Behind a gantry's carriage plate (794 x 500 mm), an upright member must carry the lift drive. Places are right and up from that plate's middle, in mm.

- Lift pinion's axis: 162, 390. It meets its upright rack at 131 across. Its reducer's mounting plate, 170 wide and 236 high, bolts on behind at ±60 and ±100, and shifts 4 either way sideways. A 130 nose reaches 11 forward of it. Once the mesh is set, two 10 mm dowels pin the plate at 129, 490 and 195, 290.
- Oiling pinion's axle: 159, 290, moving with that plate.
- Guide blocks behind the carriage plate: up to 185 high, from 283 outward on both sides. The rail between them: up to 152.
- Shelf, joined behind: top at 237, from −385 to 282.
- Two ribs, 9.5 thick, joined behind: at 60 and 270, from the shelf up to 457.
- Chain bracket, joined in front: 120 wide about −305, top at 306.
- M12 x 1 switches: 30, 300; 5, 325; −20, 350.
- Oil pump: screws at 320, 220 and 360.

The pinion pushes up or down with up to 21.6 kN, and at the same time to the right, away from its rack, with up to 8.3 kN. Its teeth are helical, so it also pushes along its axis with up to 7.7 kN: back when it pushes up, forward when it pushes down. The member must come off and return to its exact place.

One flat plate can take all of this, so I laser-cut it from 15.9 mm S235. It is drilled and tapped once shelf, ribs and bracket are welded on, since welding would shift the holes. The dowel holes come last: two are reamed through wall and carriage plate together, then opened in the wall from 9.97 to 10.02 mm so that it slips off its dowels, and two through wall and reducer plate once the pinion's mesh is set.

Its lower edge follows what lies behind the carriage plate. Between the guide blocks it comes down to 165 mm, 13 mm above the rail; beyond 275 mm it stops at 200 mm, 15 mm above the blocks. That gives an 85 mm lap on the carriage plate for six M12 screws.

Off centre by 131 mm, 21.6 kN also turns the joint with 2.8 kN·m. The 8.3 kN sideways, 198 mm above the screws, adds 1.7 kN·m when the pinion pushes down, which makes 4.5 kN·m. Friction would not safely hold both, so two 10 mm dowels, 320 mm apart, take the rest and bring the wall back to its place.

The pinion's teeth run 63 mm in front of the joint, so its push also tips the wall: 7.7 kN × 198 mm + 21.6 kN × 63 mm = 2.9 kN·m. When the wall tips back, it bears on its lower edge, 27 mm below the screws, and pulls the six with about 115 kN together. Tightened to 100 N·m, they clamp with about 250 kN.

The 150 mm opening leaves 10 mm round the reducer's nose, enough for its 4 mm of shift. A 28 mm notch below lets the oiler's axle through. On the left the wall rises to 315 mm, just past the chain bracket.

The model, in FreeCAD:

```python
"""Head wall, drawn lying down: x is right, y is up, and z = 0 is its rear face."""

import math
import FreeCAD as App
import Part
from FreeCAD import Vector

T16 = 15.88
TUBE = 203.2
CLEAR = {5: 5.5, 6: 6.6, 8: 9, 10: 11, 12: 13.5, 16: 18, 20: 22}  # clearance holes, ISO 273
LEAD_IN = 0.5  # chamfer at shaft ends and bores
EDGE_BREAK = 0.4  # chamfer on the cut edges that a hand meets
DOWEL_TIGHT = 9.97
DOWEL_FREE = 10.02


def pair(size, middle=0):
    return [middle - size, middle + size]


def row(count, pitch, middle=0):
    return [middle + (i - (count - 1) / 2) * pitch for i in range(count)]


def grid(xs, ys):
    return [(x, y) for x in xs for y in ys]


TOOTH = 10
RACK_BACK = 26
SMALL_TEETH = 20
PINION_R = SMALL_TEETH * TOOTH / math.tau
FELT_TEETH = 18
FELT_R = FELT_TEETH * TOOTH / math.tau
PUMP_SCREWS = pair(70)
Z_MESH_OPENING = 150
Z_MESH_SCREWS = grid(pair(100), pair(60))
Z_MESH_DOWELS = [(-100, -33), (100, 33)]
Z_OILER, Z_OILER_WAY = (-10 * TOOTH, PINION_R - FELT_R), 28  # the oiler's axle sits in the reducer's mounting plate, and passes a notch in the wall
Z_SEAT_BACK = 3  # the seat's shoulder behind the Z rack
Z_RACK_X = TUBE / 2 + Z_SEAT_BACK + RACK_BACK
Z_PINION = Vector(Z_RACK_X + PINION_R, -38.5, 390)
SHELF_FROM = -385
HEAD_WALL = [(-275, 165), (275, 165), (275, 200), (352, 200), (352, 395), (408, 510), (50, 510), (50, 385), (-60, 385), (-60, 315), (SHELF_FROM, 315), (SHELF_FROM, 200), (-275, 200)]
HEAD_SCREWS, HEAD_DOWELS = grid(row(6, 80), [192]), grid(pair(160), [192])
PUMP_AT = (320, 290)
Z_SENSORS = [(30, 300), (5, 325), (-20, 350)]  # in the head's wall
WALL_MESH_HOLES, WALL_DOWEL_HOLES, (WALL_OILER,) = ([(Z_PINION.x - v, Z_PINION.z + u) for u, v in points] for points in (Z_MESH_SCREWS, Z_MESH_DOWELS, [Z_OILER]))
WALL_PUMP_HOLES = [(PUMP_AT[0], PUMP_AT[1] + d) for d in PUMP_SCREWS]


def through_holes(piece, points, d):
    """Plain holes right through the plate."""
    return piece.cut([Part.makeCylinder(d / 2, T16 + 2, Vector(x, y, -1)) for x, y in points])


def dowel_holes(piece, points, d):
    """Reamed holes through the plate, chamfered on its underside."""
    sink = round(d) / 2 + LEAD_IN
    piece = through_holes(piece, points, d)
    return piece.cut([Part.makeCone(sink, 0, sink, Vector(x, y, 0)) for x, y in points])


def break_edges(piece, size=EDGE_BREAK):
    """Chamfers both outer rims of the plate."""
    rims = [e for e in piece.Edges if abs(e.CenterOfMass.z - T16 / 2) > T16 / 4]
    return piece.makeChamfer(size, rims)


outline = Part.makePolygon([Vector(x, y, 0) for x, y in HEAD_WALL + HEAD_WALL[:1]])
wall = break_edges(Part.Face(outline).extrude(Vector(0, 0, T16)))

# opening for the pinion, with the oiler's notch below it
wall = through_holes(wall, [(Z_PINION.x, Z_PINION.z)], Z_MESH_OPENING)
x, y = WALL_OILER
r = Z_OILER_WAY / 2
left, right = Vector(x - r, y, -1), Vector(x + r, y, -1)
up = Vector(0, 2 * Z_OILER_WAY, 0)
notch = Part.Wire([
    Part.Arc(left, Vector(x, y - r, -1), right).toShape(),
    Part.LineSegment(right, right + up).toShape(),
    Part.LineSegment(right + up, left + up).toShape(),
    Part.LineSegment(left + up, left).toShape(),
])
wall = wall.cut(Part.Face(notch).extrude(Vector(0, 0, T16 + 2)))

for holes, d in ((HEAD_SCREWS, CLEAR[12]), (WALL_MESH_HOLES + Z_SENSORS, 12), (WALL_PUMP_HOLES, 6)):
    wall = through_holes(wall, holes, d)
wall = dowel_holes(wall, HEAD_DOWELS, DOWEL_FREE)
wall = dowel_holes(wall, WALL_DOWEL_HOLES, DOWEL_TIGHT)

result = wall.removeSplitter()
Part.show(result)
```
